A slotted steel hub has to grip a plain 14 mm motor shaft, and this part squeezes it. The hub's sleeve is 15.98 mm outside and 11.5 mm long, starting at an 18 mm shoulder; take that shoulder as zero. The sleeve has four slits 1.6 mm wide and, from 10.5 mm on, a low bead of 16.2 mm.

The ring spins inside a 46 mm chamber that begins 1.5 mm ahead of zero; the motor's pilot comes no nearer than 13.5 mm behind it. The fitter's 4 mm hex key comes in from one side, square to the axis, on a line 11 mm off the axis and 5.25 mm behind zero. So the ring must keep its angle on the hub while it is slack.

It must hold 15.3 Nm with a good reserve and run smoothly at 10,000 rpm. Make 3,000 a year.

The key's line fixes the screw: 11 mm off the axis, across a single slit. A 4 mm key suits an M5, which at 9 Nm pulls about 9 kN. The ring pivots at its back, 12 mm behind the axis, so 9 × 23 / 12 = 17 kN presses on the shaft. With friction of 0.15 that holds 36 Nm, over twice the need.

I estimate 620 MPa in the ring, hence 42CrMo4 in tempered bar. It is bored, parted and milled to its outline, then drilled and tapped while still closed, and slit last.

The bore is 16 mm and the width 10.5 mm, which just fits ahead of the bead. A flat 9.5 mm from the slit's middle seats the screw's head. The round back, 24 mm across, lies off centre to balance lugs and screw at 10,000 rpm. An M2.5 thread through the back takes a dog-point screw that runs in a slit of the hub and keeps the angle.

The model, in CadQuery:

```python
"""Clamp ring. The slit points to +Y; the screw crosses it from -X."""

from math import acos, atan2, cos, hypot, sin
import cadquery as cq

LEAD_IN = 0.5  # chamfer at both ends of the bore
SLIT_WIDTH = 1.6
CLAMP_BORE = 16
CLAMP_D = 24  # of its round back
CLAMP_CENTRE = (1.05, -4)  # of the back, which lies off centre and so balances lugs and screw
CLAMP_WIDTH = 10.5
CLAMP_THREAD = 5  # class 12.9; tightened to 9 Nm, it holds over twice the peak torque and puts 620 MPa into the ring
CLAMP_OFFSET = 11  # of the screw from the centre line
CLAMP_TOP = 15.5  # of the lugs, from the centre line
CLAMP_SEAT = 9.5  # the flat under the screw's head, from the middle of the slit
CLAMP_SEAT_FOOT = 6  # where that flat blends into the back, from the centre line
CLAMP_BLEND = 7
CLAMP_LUG = 6  # the top of the tapped lug, from the middle of the slit
CLAMP_CORNER = 0.5
CLAMP_HOLE_D = 5.3
KEY_THREAD = 2.5  # its dog point runs in a slit of the hub and clocks the clamp ring


def polar(radius, angle):
    return radius * cos(angle), radius * sin(angle)


def clamp_corners():
    """Clockwise, from where the clamp ring's outline leaves its round back, over the seat and the lugs, to where it meets the back again."""
    (x, y), radius = CLAMP_CENTRE, CLAMP_D / 2
    lugs = (-CLAMP_SEAT, CLAMP_SEAT_FOOT), (-CLAMP_SEAT, CLAMP_TOP), (CLAMP_LUG, CLAMP_TOP)
    tangents = [polar(radius, atan2(v - y, u - x) + way * acos(radius / hypot(u - x, v - y))) for (u, v), way in ((lugs[0], 1), (lugs[-1], -1))]
    left, right = [(x + u, y + v) for u, v in tangents]
    return left, *lugs, right


corners = clamp_corners()
screw_line = cq.Workplane("YZ", origin=(0, CLAMP_OFFSET, CLAMP_WIDTH / 2))

clamp = (
    cq.Workplane("XY")
    .polyline(corners)
    .threePointArc((CLAMP_CENTRE[0], CLAMP_CENTRE[1] - CLAMP_D / 2), corners[0])
    .close()
    .moveTo(0, 0)
    .circle(CLAMP_BORE / 2)
    .extrude(CLAMP_WIDTH)
)
clamp = (
    clamp.edges("|Z")
    .edges(cq.selectors.NearestToPointSelector((-CLAMP_SEAT, CLAMP_SEAT_FOOT, CLAMP_WIDTH / 2)))
    .fillet(CLAMP_BLEND)
)
clamp = clamp.edges("|Z").edges(">Y").fillet(CLAMP_CORNER)
clamp = (
    clamp.edges("%CIRCLE")
    .filter(lambda e: abs(2 * e.radius() - CLAMP_BORE) < 1e-4)
    .chamfer(LEAD_IN)
)

result = (
    clamp
    .cut(screw_line.circle(CLAMP_THREAD / 2).extrude(CLAMP_D, both=True))
    .cut(screw_line.circle(CLAMP_HOLE_D / 2).extrude(-CLAMP_SEAT))
    .cut(cq.Workplane("XZ", origin=(0, 0, CLAMP_WIDTH / 2)).circle(KEY_THREAD / 2).extrude(CLAMP_D))
    .cut(cq.Workplane("XY").box(SLIT_WIDTH, CLAMP_TOP, CLAMP_WIDTH, centered=(True, False, False)))
)
```
